Four upright electrodes, at the corners of a 28 mm square, turn an ion beam through 90 degrees. Design one electrode; all four are alike.

Datum: the top of the insulating base, on the electrode's own axis. The base has a seat there, 8 across and 3 deep, and can be reached from below through a 4.5 mm hole. The beam passes 27 above the base and needs at least 7 mm between neighbouring electrodes. The vacuum chamber's lid lies 80 above the base.

Each electrode carries up to 100 V, and a lead is attached at its top. It must stand square without adjustment, since a tilt bends the beam. It works in high vacuum. Yearly need: 1200.

The field depends on a true, clean cylinder. I turn it from stainless 316 and passivate it, which is cheap enough for 1200 a year and lets a lead be welded on.

At 20 mm diameter on a 28 mm square, neighbours stand 8 mm apart. The rod is 54 high, so the beam at 27 meets its middle and sees the same length of electrode above and below.

A spigot of 7.95 centres it in the 8 mm seat. It is 2.8 long and so stays 0.2 off the seat's floor. The wide shoulder around it lands on the base and sets the rod square. An M4 thread enters from the spigot's end, 9 deep, for a screw from below. It is blind, and without a vent its trapped gas would escape only past the screw, which slows pumping down. So a 1 mm hole leads from the side into the tap drill's hole, 6.9 above the base, where it clears the thread by 0.2. The rod is turned as it is screwed down, until the hole faces away from the other three electrodes, so that the beam doesn't see it. A 1 mm bevel removes the sharp upper edge.

CAD program (build123d, mm):

```python
"""Deflector rod."""

import math
from build123d import *

Y, Z = Vector(0, 1, 0), Vector(0, 0, 1)
CUT = Mode.SUBTRACT
PITCH = {3: 0.5, 4: 0.7, 5: 0.8, 6: 1, 8: 1.25, 10: 1.5}


def aimed(at, way, across=None):
    """The place of a piece whose own z axis points that way."""
    return Plane(origin=at, x_dir=across, z_dir=way).location


def outline(*corners):
    """A face through corners (u, v); a third value is the corner's radius, or "arc" for a point on an arc between its neighbours."""
    points, stations = [Vector(c[0], c[1]) for c in corners], []
    for k, (corner, p) in enumerate(zip(corners, points)):
        before, after = points[k - 1], points[(k + 1) % len(points)]
        radius = corner[2] if len(corner) > 2 else 0
        if radius == "arc":
            stations.append((before, p, after))
        elif radius:
            a, b = (before - p).normalized(), (after - p).normalized()
            half = math.acos(a.dot(b)) / 2
            reach = radius / math.tan(half)
            stations.append((p + a * reach, p + (a + b).normalized() * (radius / math.sin(half) - radius), p + b * reach))
        else:
            stations.append((p,))
    edges = []
    for here, following in zip(stations, stations[1:] + stations[:1]):
        if len(here) == 3:
            edges.append(Edge.make_three_point_arc(*here))
        if (here[-1] - following[0]).length > 1e-6:
            edges.append(Edge.make_line(here[-1], following[0]))
    face = Face(Wire(edges))
    return face if face.normal_at().Z > 0 else outline(*corners[::-1])


def turned(profile, at=(0, 0, 0), way=Z, mode=Mode.ADD):
    """Revolves a closed profile of (diameter, distance along the axis)."""
    section = aimed(at, way) * (Plane.XZ * outline(*[(d / 2, z) for d, z in profile]))
    revolve(section, Axis(at, way), mode=mode)


def tap(d, at, way, depth, pitch=None):
    """A blind thread, with the tap drill's hole below it."""
    pitch = pitch or PITCH[d]
    core, drilled = d - pitch, depth + 2 * pitch
    turned([(0, 0), (d, 0), (d, depth), (core, depth), (core, drilled), (0, drilled)], at, way, CUT)


with BuildPart() as part:
    turned([(0, -2.8), (7, -2.8), (7.95, -2.3), (7.95, 0), (20, 0), (20, 53), (18, 54), (0, 54)])
    tap(4, (0, 0, -2.8), Z, 9)
    turned([(0, 0), (1, 0), (1, 11), (0, 11)], (0, 0, 6.9), Y, CUT)  # vents the thread's end; faces away from the other rods

result = part.part
```
